A soft hose of 3 mm bore brings air from a prosthetic socket to a pump. Its connector screws into a port in an aluminium lid.

Zero is the port's face, depths going in. First comes a seat 6.5 mm wide and 1.5 mm deep for an O-ring 5 x 1 mm. M6 x 0.75 thread follows, usable to 8 mm, then a 5.25 mm bore with a flat floor at 10.4 mm. On the floor lies the silicone flange of a duckbill valve, 4.5 mm across and 1.2 mm thick, which must be squeezed by about a fifth. Air passes toward the valve's bill, so its neck and bill, 3.6 mm long, point away from the connector, into a 3 mm hole in the floor. The pump's exhaust vent screws into a like port with its valve the other way round, and shares the connector's inner end.

Vacuum is up to 75 kPa, the air damp. Workshops tighten it to 4 N m with a 5/16 inch spanner. We need 800 a year.

Length is what matters here. From the face to the inner end it measures 9.45 mm, so 10.4 - 9.45 leaves 0.95 mm for a 1.2 mm flange. That squeezes it by 0.25 mm, about a fifth, just as the hexagon seats on the lid. The metal stops the screw, so the torque can't crush the silicone.

Cold-drawn hexagon bar of 7.94 mm fits the spanner as bought, so everything else is turned. It is 303 stainless because the socket's air is damp. Under the hexagon a relief of 5 mm diameter carries the O-ring. In the 6.5 mm seat the ring has 0.75 mm for its 1 mm cord.

The inner end is bored 3 mm wide and 4.5 mm deep, because the exhaust vent has the same end and takes its valve's neck and bill inside. In the connector this bore stays empty: a valve pointing into it would shut off the socket's air. A 1.5 mm passage runs on to the barb. That is 4 mm across on a 3.2 mm neck, so a 3 mm hose stretches over it and grips behind it.

The part in CadQuery (millimetres):

```python
"""Hose connector."""

from math import cos, radians, tan
import cadquery as cq

port_d = 6
port_depth = 10.4
seal_bore = 5
valve_flange_t = 1.2
valve_squeeze = 0.25
valve_room_d, valve_room_len, valve_lead_in, airway_d = 3, 4.5, 0.2, 1.5
hex_af, hex_t = 7.94, 2.6
fitting_relief, fitting_thread, fitting_nose_d = 1.5, 8, 4.9
fitting_len = port_depth - valve_flange_t + valve_squeeze
barb_d, barb_neck_d, barb_tip_d, barb_neck_len, barb_len = 4, 3.2, 2.6, 3.8, 7.6


def drilled(d, depth, start=0):
    """Half section of a drilled hole from depth start on, with the 118 degree point."""
    return [(d / 2, -start), (d / 2, -depth), (0, -depth - d / 2 / tan(radians(59)))]


def turned(*corners):
    """The solid of a half section (r, z) about z."""
    return cq.Workplane("XZ").polyline(corners).close().revolve(360, (0, 0, 0), (0, 1, 0))


def valve_room():
    """The drilled room for a valve's neck and bill, down from z = 0."""
    return turned((0, 0), (valve_room_d / 2 + valve_lead_in, 0), *drilled(valve_room_d, valve_room_len, valve_lead_in))


hex_corner_r = hex_af / 2 / cos(radians(30))
hose_connector_top = [(barb_neck_d / 2, hex_t), (barb_neck_d / 2, hex_t + barb_neck_len), (barb_d / 2, hex_t + barb_neck_len),
                      (barb_d / 2, hex_t + barb_neck_len + 0.3), (barb_tip_d / 2, hex_t + barb_len), (0, hex_t + barb_len)]


def fitting_body(top):
    r, nose, relief, flat = port_d / 2, fitting_nose_d / 2, seal_bore / 2, hex_af / 2 - 0.05
    return turned((0, -fitting_len), (nose - 0.2, -fitting_len), (nose, 0.2 - fitting_len), (nose, -fitting_thread), (r, r - nose - fitting_thread),
                  (r, -fitting_relief), (relief, -fitting_relief), (relief, 0), (hex_corner_r + 0.1, 0), (hex_corner_r + 0.1, hex_t - 0.5), (flat, hex_t), *top)


def fitting(top):
    airway = cq.Workplane("XY").circle(airway_d / 2).extrude(2 * fitting_len, both=True)
    room = valve_room().rotate((0, 0, 0), (1, 0, 0), 180).translate((0, 0, -fitting_len))
    return (
        cq.Workplane("XY")
        .polygon(6, 2 * hex_corner_r)
        .extrude(2 * fitting_len, both=True)
        .intersect(fitting_body(top))
        .cut(airway)
        .cut(room)
    )


def make_hose_connector():
    return fitting(hose_connector_top)


result = make_hose_connector()
```
